In a food warmer, a spring keeps a flat heater pressed upward against a hot plate, and this piece holds the spring's other end. Distances downward are from the hot plate's face. Heater, pressure plate and first spring cup take up 6 mm. The spring is 24 mm long when free and must be held at 20 mm, where it pushes with 69 N. A second cup, 0.76 mm thick, is welded to this piece. Two M4 studs stand 74 mm to left and right of the centre and reach 10.1 mm down, with flange nuts 10 mm across. The pressure plate has a fork at each side, 30.8 mm wide, with its root 61.6 mm from the centre, and needs guiding there. The heater's terminal block begins 28 mm behind the centre, and wiring runs 36 mm down. It is warm and damp. One goes into each of 4,000 warmers a year.

The piece is a hat-shaped strip of 430 stainless, 30 mm wide and 1.9 mm thick, laser-cut and bent on the brake, feet first.

The bridge's inner face lies 26.7 mm from the hot plate: 6 mm of stack, 20 mm of spring and the second cup. With the spring free, the feet stand 4 mm off, and 4 mm of each stud still shows, so the nuts start by hand and draw the bracket home.

The legs' inner faces are 124 mm apart and run in the forks with 0.4 mm of play. The strip's edge keeps 13 mm from the terminal block.

As a simple beam, the bridge sees 69 × 126 / 4 = 2,170 N·mm, or 120 MPa, against a yield above 200 MPa. It would flex by up to 0.8 mm, which leaves about 57 N on the heater.

The feet have slots, 7 by 4.5 mm, that take up errors in the studs' spacing. The nuts sit 3 mm clear of the bends.

The model, in CadQuery:

```python
"""Bracket, drawn upside down: Z = 0 is the hot plate's face, and +Z is downward in the warmer."""

import cadquery as cq

T = 0.76
THICK = 1.21
CLEAR_M4 = 4.5
HEATER_T = 4
BRACKET_W, BRACKET_SPAN, BRACKET_FOOT, BRACKET_T, BRACKET_R = 30, 124, 22, 1.9, 2
STUD_PITCH, STUD_SLOT_L = 148, 7
SPRING_FITTED = 20
BRACKET_H = HEATER_T + THICK + T + SPRING_FITTED + T  # hot plate to the inside of the bridge

leg, end = BRACKET_SPAN / 2, BRACKET_SPAN / 2 + BRACKET_FOOT
points = [(-end, 0), (-leg, 0), (-leg, BRACKET_H), (leg, BRACKET_H), (leg, 0), (end, 0)]
outside = [
    (end, BRACKET_T),
    (leg + BRACKET_T, BRACKET_T),
    (leg + BRACKET_T, BRACKET_H + BRACKET_T),
    (-leg - BRACKET_T, BRACKET_H + BRACKET_T),
    (-leg - BRACKET_T, BRACKET_T),
    (-end, BRACKET_T),
]

bracket = cq.Workplane("XZ").polyline(points + outside).close().extrude(BRACKET_W / 2, both=True)

# inside of the bends, then the outside
bracket = (
    bracket.edges("|Y")
    .edges(cq.selectors.BoxSelector((-end + 1, -1, BRACKET_T / 2), (end - 1, 1, BRACKET_H + BRACKET_T / 2)))
    .fillet(BRACKET_R)
)
bracket = (
    bracket.edges("|Y and (<Z or >Z)")
    .filter(lambda e: abs(e.Center().x) < end - 1)
    .fillet(BRACKET_R + BRACKET_T)
)

slots = (
    cq.Workplane("XY")
    .rarray(STUD_PITCH, 1, 2, 1)
    .slot2D(STUD_SLOT_L, CLEAR_M4)
    .extrude(BRACKET_T)
)

result = bracket.cut(slots)
```
